At each end of a folding machine the beam's pivot comes through the frame, at one end with an angle sensor on it. A box covers it. The part wanted here is the band that forms the box's underside, outer side and top.

From the frame's face outward, and from the pivot's axis up and down:
- Two cheeks, 2 thick, are welded to the band's edges. One is flat; the other has a flange, turned away from the box, that is screwed to the frame. Their outer faces are 137 apart, and their outline follows the band's.
- The sensor, 38 in diameter on the axis, reaches 68 outward, and its plug points down.
- Its lead leaves through a 25 hole in one cheek, 55 outward and 215 below the axis, with a grommet of 31.
- The side towards the frame stays open.
- Indoor workshop; people walk past. 120 a year.

A band between two cheeks needs only bends along one direction, so I make it from a single strip of 2 mm DC01, laser-cut and bent three times. It is 133 wide: 137 less the two cheeks.

It reaches 110 out from the frame, which leaves 40 between the sensor's end and the inside of the sheet. The top is 60 above the axis. The underside is 245 below it, because the lead has to hang from the plug and turn out through its hole; that leaves the grommet 12.5 clear of the sheet.

The outer top edge is bevelled by 30, with two bends of 45° where a square corner would have one of 90°. All bends have an inner radius of 2. The band has no holes, since the box can be held by a cheek. It is powder-coated after welding.

The model, in CadQuery:

```python
"""Pivot cover.

x = 0 is the frame's face and y = 0 the middle of the band's width.
z = 0 is the floor; the pivot's axis is at z = 1115.
"""

import cadquery as cq


def wide(span):
    return span[1] - span[0]


SHEET = 2  # thickness
HEAD_X = (1755, 1795)
PIVOT_COVER_X, PIVOT_COVER_Y, PIVOT_COVER_Z, PIVOT_COVER_BEVEL = (HEAD_X[1], 1905), (-45, 92), (870, 1175), 30


def folded(corners, t, half_width):
    """Bent sheet: the corners of its outer face, with the metal inside; the inner radius is t."""
    return (
        cq.Workplane("XZ")
        .polyline(corners)
        .close()
        .extrude(half_width, both=True)
        .edges("|Y and (not <X)")
        .fillet(2 * t)
        .faces("<X or <Y or >Y")
        .shell(-t)
    )


reach, bevel, (low, top) = wide(PIVOT_COVER_X), PIVOT_COVER_BEVEL, PIVOT_COVER_Z
band = [(0, low), (reach, low), (reach, top - bevel), (reach - bevel, top), (0, top)]
cover = folded(band, SHEET, wide(PIVOT_COVER_Y) / 2 - SHEET)

result = cover
```
